Each of a machine's two support legs is a hollow box with a hydraulic cylinder inside. We need the piece that closes one half of the box's upper face, from knee to toe. The face is divided along the leg's middle plane.

- Leg side plates: 9.53 mm thick, outer faces 90 mm from the middle plane. Their upper edges run 42 mm below the finished upper face.
- Length from knee to toe: 602.5 mm, straight.
- The cylinder puts up to 80 kN of tension into the leg between its hinge and a pin near the foot.
- The leg drags through rubble and wet concrete.
- One shape should serve both halves of both legs; that makes 160 a year.

Half a lid with a turned-down edge is an angle. I cut it by laser from 6.35 mm S355 and fold it once on the brake: 90 mm across, 42 mm down and 602.5 mm long. The section is the same all along, so turning the piece end for end gives the other half, and one drawing serves all four places.

The fold has a 10 mm inside radius. It puts a smooth rounded edge where rubble strikes, and moves the seam with the side plate 42 mm down from the corner. The second seam joins the halves along the middle.

Strength is no issue. The flat strip is about 120 mm wide, so two halves have 2 × 120 × 6.35 = 1,520 mm². If they carried the whole 80 kN without the side plates, they would see 53 MPa.

The model, in build123d:

```python
"""Leg back."""

from functools import cache
from math import hypot
from build123d import *

T6 = 6.35
LEG_HALF = 90
LEG_END = 970
LEG_KNEE = (375, 163)
LEG_TOE = (LEG_END, 68)
LEG_BACK_LIP = 42
LEG_BACK_BEND = 10
LEG_BACK_L = hypot(LEG_TOE[0] - LEG_KNEE[0], LEG_TOE[1] - LEG_KNEE[1])


def outline(*corners, on=Plane.XY):
    """A closed outline; a corner (x, y, r) is rounded."""
    with BuildSketch(on) as sketch:
        Polygon(*[corner[:2] for corner in corners], align=None)
        for x, y, r in (corner for corner in corners if len(corner) > 2 and corner[2]):
            fillet(sketch.vertices().sort_by_distance((x, y, 0))[0], r)
    return sketch.sketch


def folded(path, t, r, on=Plane.XY):
    """The section of a bent sheet that lies left of path; r, or a corner's third number, is the inside radius."""
    points = [Vector(*corner[:2]) for corner in path]
    ways = [(b - a).normalized() for a, b in zip(points, points[1:])]
    near, far = [], []
    for corner, point, before, after in zip(path, points, ways[:1] + ways, ways + ways[-1:]):
        shift = Vector(-before.Y - after.Y, before.X + after.X) * (t / (1 + before.dot(after)))
        turn, inside = before.cross(after).Z, corner[2] if len(corner) > 2 else r
        radii = (0, 0) if abs(turn) < 1e-9 else (inside + t, inside) if turn > 0 else (inside, inside + t)
        near.append((point.X, point.Y, radii[0]))
        far.append((point.X + shift.X, point.Y + shift.Y, radii[1]))
    return outline(*near, *reversed(far), on=on)


@cache
def make_leg_back():  # one of two angles that meet in a seam along the middle
    path = (LEG_HALF, -LEG_BACK_LIP), (LEG_HALF, 0), (0, 0)
    with BuildPart() as back:
        extrude(folded(path, T6, LEG_BACK_BEND, Plane.YZ), amount=LEG_BACK_L)
    return back.part


result = make_leg_back()
```
